- Drives the lead screw of an electric gripper from a small gearmotor beside it.
- Speeds: motor 1,500 rpm, screw 600 rpm. Shafts 28 mm apart. The motor gives 0.1 N m at most. Its pinion will be cut to match this part.
- Datum: front face of the inner ring of the screw's ball bearing (bore 6 mm, ring about 10 mm outside). This part must hold that ring against the screw's head.
- Seat on the screw: knurled, 5.55 mm, ending 5.5 mm in front of the datum.
- When the fingers push outward, the screw (M5 x 0.8) is thrust backward. Only this part's grip on the knurl passes that thrust to the ring: about 650 N at the motor's 0.1 N m.
- The bearing's housing stands 1 mm in front of the datum, 32 mm across with a 16 mm opening. The motor's face is 7 mm in front.
- Free radius round the screw: 28.8 mm.
- Short strokes all day, greased once, indoors. 40 a year.

A ratio of 2.5 on 28 mm centres fixes the pitch diameters at 40 and 16 mm. Module 1 would give the pinion 16 teeth, which undercut at a 20° pressure angle. Module 0.8 gives 50 and 20 teeth and is still coarse enough for easy hobbing.

The load on the teeth is small: 0.1 N m on an 8 mm radius is 12.5 N at the teeth. Free-cutting brass carries that at a 4 mm face and runs well with little grease.

The teeth lie from 1.5 to 5.5 mm in front of the bearing, between its housing and the motor. A 9 mm hub fills the 1.5 mm behind them: it passes the housing's opening and presses on the inner ring only. The 5.5 mm bore is pushed onto the knurl, which needs no key or set screw in so short a hub.

The knurl must also hold the screw's thrust. The wheel turns the screw with up to 0.25 N m, which an M5 thread with a friction of 0.1 makes into about 650 N. On the bore's 95 mm², with a friction of 0.15, the fit must press with 46 MPa. An interference of 0.05 mm takes the brass to its yield, at about 100 MPa, but a knurl touches only on its crests. So press one wheel off as a trial before the first lot: it must hold 1,000 N.

CAD program (build123d, mm):

```python
"""Gear wheel. z = 0 is the back of the teeth, 1.5 in front of the bearing's inner ring (the brief's datum), and +z points to the front.
ADAPTER_END (the bearing's back) and GRIP_GEAR_Z (the back of the teeth) are heights along the screw from one origin in the arm."""

import math
from build123d import *

BREAK = 0.3
Z = Vector(0, 0, 1)
ADAPTER_END = 103
GRIP_MODULE = 0.8
GRIP_TEETH = (20, 50)
GRIP_FACE = 4
GRIP_GEAR_Z = 110.5
GEAR_BORE = 5.5
GEAR_HUB = 9
GRIP_BEARING = (6, 19, 6)


def polar(r, degrees):
    return r * math.cos(math.radians(degrees)), r * math.sin(math.radians(degrees))


def outline(points, radius=0):
    """A face through (u, v) or (u, v, corner radius)."""
    face = Face(Wire.make_polygon([(p[0], p[1], 0) for p in points]))
    face = face if face.normal_at().Z > 0 else Face(Wire.make_polygon([(p[0], p[1], 0) for p in reversed(points)]))
    for p in points:
        if r := (p[2] if len(p) > 2 else radius):
            face = face.fillet_2d(r, [face.vertices().sort_by_distance((p[0], p[1], 0))[0]])
    return face


def disc(r, u=0, v=0):
    return Face(Wire.make_circle(r, Plane((u, v, 0))))


def section(points, edge=BREAK):
    """The half section (r, z) of a round piece, its outside corners broken by edge; 0, as for this wheel, leaves them sharp."""
    area = sum(a[0] * b[1] - b[0] * a[1] for a, b in zip(points, points[1:] + points[:1]))
    broken = []
    for a, p, b in zip(points[-1:] + points[:-1], points, points[1:] + points[:1]):
        before, here, after = Vector(a), Vector(p), Vector(b)
        turn = (here - before).normalized().cross((after - here).normalized()).Z * math.copysign(1, area)
        if edge and p[0] and turn > 0.99 and min((here - before).length, (after - here).length) > 2.5 * edge:
            broken += [tuple(here + (q - here).normalized() * edge)[:2] for q in (before, after)]
        else:
            broken.append(p)
    return Plane.XZ * outline(broken)


BEARING_END = ADAPTER_END + GRIP_BEARING[2]


def gear_face(teeth):
    """Involute teeth of 20 degrees, with a little backlash."""
    pitch = GRIP_MODULE * teeth / 2
    base, root, tip = pitch * math.cos(math.radians(20)), pitch - 1.25 * GRIP_MODULE, pitch + GRIP_MODULE
    roll = lambda r: math.degrees(math.tan(a := math.acos(min(base / r, 1))) - a)
    half = lambda r: 90 / teeth - math.degrees(0.03 / pitch) + roll(pitch) - roll(r)
    radii = [root + (tip - root) * k / 5 for k in range(6)]
    return outline([polar(r, 360 * k / teeth + way * half(r)) for k in range(teeth) for way in (-1, 1) for r in radii[::-way]])


hobbed = True

tip, hub = GRIP_MODULE * (GRIP_TEETH[1] + 2) / 2, BEARING_END - GRIP_GEAR_Z
with BuildPart() as gear:
    revolve(section([(GEAR_BORE / 2, hub), (GEAR_HUB / 2, hub), (GEAR_HUB / 2, 0), (tip, 0), (tip, GRIP_FACE), (GEAR_BORE / 2, GRIP_FACE)], 0), Axis.Z)
    if hobbed:
        extrude((disc(tip + 1) - gear_face(GRIP_TEETH[1])).face(), GRIP_FACE, dir=Z, mode=Mode.SUBTRACT)

result = gear.part
```
